A sheet-metal housing for fan and filter is bolted to a flat deck. It is open below and divided in two: filtered gas leaves in front, return gas is drawn in behind. This seal lies under it.

Datum: the outer face of the housing's front wall, at the middle of its width.

- Housing: 824 mm wide and 419 mm deep over its walls, with a foot 23 mm wide turned outward all round
- The dividing wall's foot covers 311.5 to 334.5 mm back
- Gap to the deck: 3 mm, set by steel rings 12 mm in diameter on 11 studs
- Studs at x ±150 and ±390, 13 mm in front of the datum and 432 mm behind it; also at (-425, 79), (-425, 279) and (425, 351)
- The rear space can lie below room pressure; moist room air must stay out
- Pressure across the divider's foot: well below the fan's 140 Pa, most of which the filter takes up
- Feet are folded and welded, so slightly uneven
- Can be renewed if the housing is ever lifted; 120 a year

Folded feet touch a deck only here and there, so the joint needs something soft. Closed-cell EPDM sponge, 4.3 mm thick, is squeezed to the 3 mm that the rings leave, about 30%. It fills the unevenness and lets no gas through its cells.

The outline, 870 x 465 mm, follows the edge of the foot. The rim is 26 mm wide: it covers the foot and runs on 3 mm inside the wall's outer face, so the bend also has sponge under it. Beside each stud hole about 10 mm of it remain on the gas side, which seals past the studs.

A cross band, 24.5 mm wide, lies under the divider's foot. Without it the fan would pull filtered gas back through the gap instead of sending it to the cabinet.

Rim and band are cut as one piece, because a butt joint where they meet would leak. The stud holes are 11.7 mm wide, a light grip on the 12 mm rings.

The laser cuts it from sheet without a die, which suits 120 a year.

The model, in CadQuery:

```python
"""Plenum gasket. The outer face of the housing's front wall lies at y = 31, and y runs to the rear."""

import cadquery as cq

SHEET = 1.5
BEND = 2 * SHEET  # outside radius
GASKET = 4.3
CORNER = 3  # radius of laser-cut corners
SPACER_HOLE = 11.7
FILTER = (762, 305, 69)
FILTER_Y = 187.5
FILTER_ROOM = FILTER[1] + 5  # between the walls that guide it
PLENUM_X = 412
PLENUM_FRONT = FILTER_Y - FILTER_ROOM / 2 - SHEET
PLENUM_BACK = 450
PLENUM_FLANGE = 23
PLENUM_STUD_OUT = 13
FAN_WALL_Y = FILTER_Y + FILTER_ROOM / 2
PLENUM_STUDS = [(x, y) for y in (PLENUM_FRONT - PLENUM_STUD_OUT, PLENUM_BACK + PLENUM_STUD_OUT) for x in (-390, -150, 150, 390)]
PLENUM_STUDS += [(side * (PLENUM_X + PLENUM_STUD_OUT), y) for side, y in ((-1, 110), (-1, 310), (1, 382))]  # one is enough on the right, where a frame welded to the wall stiffens the foot


def window(x0, x1, y0, y1, r=CORNER):
    return (
        cq.Workplane("XY")
        .box(x1 - x0, y1 - y0, GASKET, centered=False)
        .edges("|Z")
        .fillet(r)
        .translate((x0, y0, 0))
    )


x, inside = PLENUM_X + PLENUM_FLANGE, PLENUM_X - BEND
gasket = (
    window(-x, x, PLENUM_FRONT - PLENUM_FLANGE, PLENUM_BACK + PLENUM_FLANGE)
    .cut(window(-inside, inside, PLENUM_FRONT + BEND, FAN_WALL_Y - SHEET))
    .cut(window(-inside, inside, FAN_WALL_Y + PLENUM_FLANGE, PLENUM_BACK - BEND))
    .faces(">Z")
    .workplane(origin=(0, 0, 0))
    .pushPoints(PLENUM_STUDS)
    .hole(SPACER_HOLE)
)

result = gasket
```
